On the input shaft of a robot's shoulder gear, the wave generator sits against a collar on one side and needs something to hold it on the other. Measured along the shaft from the gear's mounting face, the generator, with a 14 mm bore, ends at 16 mm. A 6800 bearing, whose inner ring is 10 mm inside and 12.9 mm outside, begins at 30.8 mm and is pressed on the shaft. The shaft steps down from 14 to 10.009 mm at 15.8 mm. From 22 to 30.5 mm the gear's output surrounds it with a 17 mm bore that turns a hundred times slower than the shaft's 2,080 rpm. It runs in grease, carries only the generator's thrust, and 120 are needed yearly.

The space between generator and bearing is 14.8 mm, and that is the length. The shaft's own step ends 0.2 mm short of the generator's face, so this spacer does the clamping and the step never touches it.

I turn it from C45 and blacken it. The bore is 10.05 mm, which slides over the ground 10.009 mm journal. The body is 16 mm across: wide enough to bear on the generator outside its 14 mm bore, and still 0.5 mm clear all round in the 17 mm output bore.

Carried through at 16 mm, it would rub on the bearing's outer ring, which belongs to the slow side. The last 1.8 mm are therefore turned down to 12.5 mm, just inside the inner ring's 12.9 mm.

The part in FreeCAD (millimetres):

```python
"""Shoulder spacer."""

import FreeCAD as App
import Part
from FreeCAD import Vector

LEAD_IN = 0.3
END_PLAY = 0.2
GEAR_25 = {"length": 36, "wave_t": 12}
WAVE_AT = 4
BEARINGS = {"6800": (10, 19, 5)}


def tip_bearing(gear, name):
    """Where the bearing in a gear's output ring begins. The link on that ring shuts it in."""
    return gear["length"] - END_PLAY - BEARINGS[name][2]


# steps (diameter, up to z) from z = start
SHOULDER_SPACER = {
    "start": WAVE_AT + GEAR_25["wave_t"],
    "outside": [(16, 29), (12.5, tip_bearing(GEAR_25, "6800"))],
    "inside": [(10.05, tip_bearing(GEAR_25, "6800"))],
}


def spin(points):
    """Revolves a half section (radius, z) about z."""
    corners = [Vector(r, 0, z) for r, z in points]
    face = Part.Face(Part.makePolygon(corners + corners[:1]))
    return face.revolve(Vector(0, 0, 0), Vector(0, 0, 1), 360)


def stepped(start, steps, way):
    """One side of a turned section, each outer corner with its lead-in. way: 1 outside, -1 in the bore."""
    points = []
    for k, (d, end) in enumerate(steps):
        begin, r = steps[k - 1][1] if k else start, d / 2
        first = k == 0 or way * (d - steps[k - 1][0]) > 2 * LEAD_IN
        last = k == len(steps) - 1 or way * (d - steps[k + 1][0]) > 2 * LEAD_IN
        points += [(r - way * LEAD_IN, begin), (r, begin + LEAD_IN)] if first else [(r, begin)]
        points += [(r, end - LEAD_IN), (r - way * LEAD_IN, end)] if last else [(r, end)]
    return points


def turn(piece):
    outside = stepped(piece["start"], piece["outside"], 1)
    inside = stepped(piece["start"], piece["inside"], -1)
    return spin(outside + inside[::-1])


piece = SHOULDER_SPACER

result = turn(piece)
Part.show(result)
```
